Top plate of a delivery robot's cabinet, under its plastic cap; weight up here hurts stability. Datum: its underside, at the robot's centre. Uprights take M5 at x = ±172, y = −145, −70, 135, 165; a rear brace takes M4 at (±122, 224.5). Cover tongues are screwed on from outside with M4, 12 mm down: at x = ±201.5, y = −120, 5, 130, and at y = 236.5, x = ±80. The cap's studs (5.5 mm shank, 8.5 head) end at (±153, −120) after sliding 8 mm forward; its 20 mm wide locking legs end at x = ±88, y = 218 to 220, and the 7.6 mm heads of the screws that hold them to the cap, which hang 2.2 mm below the roof's top face, at (±88, 204). It carries a computer (M4 at x = −125 and −15, y = 100), a board (M3 at x = 7 and 117, y = 70 and 150), a 50 mm fan at (0, 203), and a rear-facing speaker 39 mm down (M4 at x = ±27). Leads need 20 mm grommets at (±50, 215) and (183, −105).

Screws come from above, from both sides and from behind, so the roof is a 2 mm sheet with three flanges bent down. They end before the corners, so each bends freely and no corner has to be welded.

The flanges' outer faces lie where the cover tongues end, and clinch nuts inside them let the covers be screwed on from outside. A tab on the rear flange reaches down to hold the speaker, which sounds through a 26 mm hole.

For the cap there are two keyholes, 10 mm round with a 6 mm slot. The studs drop in, slide 8 mm forward and are caught. Two slots behind let the locking legs and their screws' heads make the same move.

Two windows of 105 × 155 mm take out about 0.5 kg. Galvanised sheet needs no coating under the cap, and all openings are cut in one laser run without dies.

CAD program (build123d, mm):

```python
"""Roof."""

from functools import cache
from math import pi
from build123d import *

width = 420
length = 490
corner = 75
side_x, end_y = width / 2, length / 2
corner_y = end_y - corner
sides = (-1, 1)
clear = {3: 3.4, 4: 4.5, 5: 5.5, 6: 6.6}  # ISO 273 medium
nut_hole = {4: 5.4, 5: 6.4}  # self-clinching nuts
light = 2
upper_travel = 320
lower_travel = 260
vent_z = 907
tongue_inset = 6
tongue_t = 2.5
tongue_screw_z = 934
side_tongue_ys, rear_tongue_xs = (-120, 5, 130), (-80, 80)
cap_slide, lock_x, lock_boss_y, lock_w = 8, 88, 204, 20
cap_studs, cap_screws = [(s * 153, -120) for s in sides], [(s * lock_x, lock_boss_y) for s in sides]
bushing_d = 20
trunk_x = 50
roof_trunk_y = 215
nut_h = 2
standoff_hole = 4.2
roof_z = 946
roof_top = roof_z + light
roof_windows = [(s * 25, s * 130, -140, 15) for s in sides]
port_x = 172
rear_upright_y = 150
rear_port_y = 15
fan_y = 203
fan_size = 50
fan_bolt = 20
brace_x, brace_y, brace_screw_y = 122, 214, 224.5
brace_screws, lock_y = [(s * brace_x, brace_screw_y) for s in sides], brace_y + light + nut_h
switch_loom = (183, -105)
roof_bushings = [(s * trunk_x, roof_trunk_y) for s in sides] + [switch_loom]
display_at, display_size = (-70, 100), (120, 80, 16)
roof_x, roof_y = side_x - tongue_inset - tongue_t, end_y - tongue_inset - tongue_t
speaker_size = (64, 30, 16)
speaker_d = 26
door_board_at, door_board_size = (62, 110), (120, 90)
block_l = 40
block_pitch = 80
block_holes = [(a * 7.5, b * 8) for a in sides for b in sides]
module = 1.5
pinion_teeth = 18
pitch, pinion_r = pi * module, module * pinion_teeth / 2
rack_line_y = 23.5
shaft_z = 570
buffer_d = 10
doors = {
    "Lower": dict(rail_y=-145, block_z=460, travel=lower_travel, carrier=(284, 590), boss_x=178, boss_y=-186, boss_zs=(305, 425, 545),
                  rack_teeth=61, rack_z=shaft_z - 27.5 * pitch, rack_screws=(-115, 0, 115), rail_screws=(-120, -40, 40, 100, 160), switch_zs=(294, 856), motor_side=1),
    "Upper": dict(rail_y=-70, block_z=720, travel=-upper_travel, carrier=(596, 890), boss_x=203, boss_y=-175, boss_zs=(620, 740, 860),
                  rack_teeth=74, rack_z=shaft_z + 34 * pitch, rack_screws=(-125, 0, 125), rail_screws=(-210, -110, -10, 90, 170), switch_zs=(294, 896), motor_side=-1),
}
for door in doors.values():
    door["shaft_y"] = door["rail_y"] + rack_line_y + pinion_r
    door["block_zs"] = [door["block_z"] + s * block_pitch / 2 for s in sides]
    door["block_screws"] = [(door["rail_y"] + dy, z + dz) for z in door["block_zs"] for dy, dz in block_holes]
    door["rail_l"] = abs(door["travel"]) + block_pitch + block_l
    door["rail_z"] = door["block_z"] + door["travel"] / 2
    door["buffer_zs"] = [door["rail_z"] + s * (door["rail_l"] + buffer_d) / 2 for s in sides]
upright_ports = [(s * port_x, y) for s in sides for y in (*(d["rail_y"] for d in doors.values()), rear_upright_y - rear_port_y, rear_upright_y + rear_port_y)]


def front(y, datum=0):
    """Upright plane at y that looks forward, with x and the height above the floor as coordinates, on a piece whose origin is datum high."""
    return Plane((0, y, -datum), x_dir=(1, 0, 0), z_dir=(0, -1, 0))


def flank(x, datum=0):
    """Upright plane at x that looks right, with y and the height as coordinates."""
    return Plane((x, 0, -datum), x_dir=(0, 1, 0), z_dir=(1, 0, 0))


def four(dx, dy, at=(0, 0)):
    return [(at[0] + a * dx, at[1] + b * dy) for a in sides for b in sides]


def feet(size, at=(0, 0)):
    """The four fixing holes of a board."""
    return four(size[0] / 2 - 5, size[1] / 2 - 5, at)


def ears(size, at=(0, 0)):
    """The two fixing holes of a boxed unit."""
    return [(at[0] + s * (size[0] / 2 - 5), at[1]) for s in sides]


def discs(plane, points, d):
    with BuildSketch(plane) as sketch:
        with Locations(*points):
            Circle(d / 2)
    return sketch.sketch


def panes(plane, *spans, r=0):
    """Rectangles, each as (left, right, bottom, top)."""
    with BuildSketch(plane) as sketch:
        for u0, u1, v0, v1 in spans:
            with Locations(((u0 + u1) / 2, (v0 + v1) / 2)):
                RectangleRounded(abs(u1 - u0), abs(v1 - v0), r) if r else Rectangle(abs(u1 - u0), abs(v1 - v0))
    return sketch.sketch


def figure(plane, *points):
    with BuildSketch(plane) as sketch:
        with BuildLine():
            Polyline(*points, close=True)
        make_face()
    return sketch.sketch


def folded(plane, t, *points):
    """Section of bent sheet: the points follow one face, the metal lies to their left, and bends have an inside radius of t."""
    line = [Vector(p) for p in points]
    ways = [(b - a).normalized() for a, b in zip(line, line[1:])]
    lefts = [Vector(-w.Y, w.X) for w in ways]
    other = [p + (a + b) * (t / (1 + a.dot(b))) for p, a, b in zip(line, lefts[:1] + lefts, lefts + lefts[-1:])]
    with BuildSketch(plane) as section:
        with BuildLine():
            Polyline(*line, *other[::-1], close=True)
        make_face()
        for k in range(1, len(line) - 1):
            turns_left = ways[k - 1].cross(ways[k]).Z > 0
            for spot, inside in ((line[k], not turns_left), (other[k], turns_left)):
                fillet(section.vertices().sort_by_distance(spot)[0], t if inside else 2 * t)
    return section.sketch


def drill(plane, points, d, reach=5):
    """Holes that reach so far to both sides of the plane."""
    extrude(discs(plane, points, d), reach, both=True, mode=Mode.SUBTRACT)


@cache
def make_roof():
    """The skins are screwed to its three flanges, and a tab holds the speaker behind the vent. Origin: its underside."""
    x, y, low = roof_x, roof_y, tongue_screw_z - 8
    with BuildPart() as roof:
        extrude(folded(front(corner_y, roof_z), light, (x, low), (x, roof_top), (-x, roof_top), (-x, low)), corner_y + 160)
        extrude(folded(flank(0, roof_z), light, (y, low), (y, roof_top), (-190, roof_top)), 130, both=True)
        extrude(figure(Plane.XY, (-190, 160), (190, 160), (190, 185), (145, 228), (-145, 228), (-190, 185)), light)
        extrude(panes(front(y, roof_z), (-36, 36, vent_z - 19, low + 5), r=4), light)
        extrude(panes(Plane.XY, *roof_windows, r=20), light, mode=Mode.SUBTRACT)
        drill(flank(0, roof_z), [(y, tongue_screw_z) for y in side_tongue_ys], nut_hole[4], width)
        drill(front(y, roof_z), [(x, tongue_screw_z) for x in rear_tongue_xs] + ears(speaker_size, (0, vent_z)), nut_hole[4])
        drill(front(y, roof_z), [(0, vent_z)], speaker_d)
        drill(Plane.XY, upright_ports, clear[5])
        drill(Plane.XY, brace_screws, clear[4])
        drill(Plane.XY, [(u, v + cap_slide) for u, v in cap_studs], 10)
        keyways = [(u - 3, u + 3, v - 4, v + cap_slide) for u, v in cap_studs] + [(u - 5, u + 5, v - 5, lock_y + 2) for u, v in cap_screws]
        leg_ways = [(u - lock_w / 2 - 1, u + lock_w / 2 + 1, lock_y - 3, lock_y + light + cap_slide + 0.5) for u, _ in cap_screws]
        extrude(panes(Plane.XY, *keyways, *leg_ways, r=1), light, mode=Mode.SUBTRACT)
        drill(Plane.XY, ears(display_size, display_at) + four(fan_bolt, fan_bolt, (0, fan_y)), nut_hole[4])
        drill(Plane.XY, feet(door_board_size, door_board_at), standoff_hole)
        drill(Plane.XY, [(0, fan_y)], fan_size - 8)
        drill(Plane.XY, roof_bushings, bushing_d)
    return roof.part


result = make_roof()
```
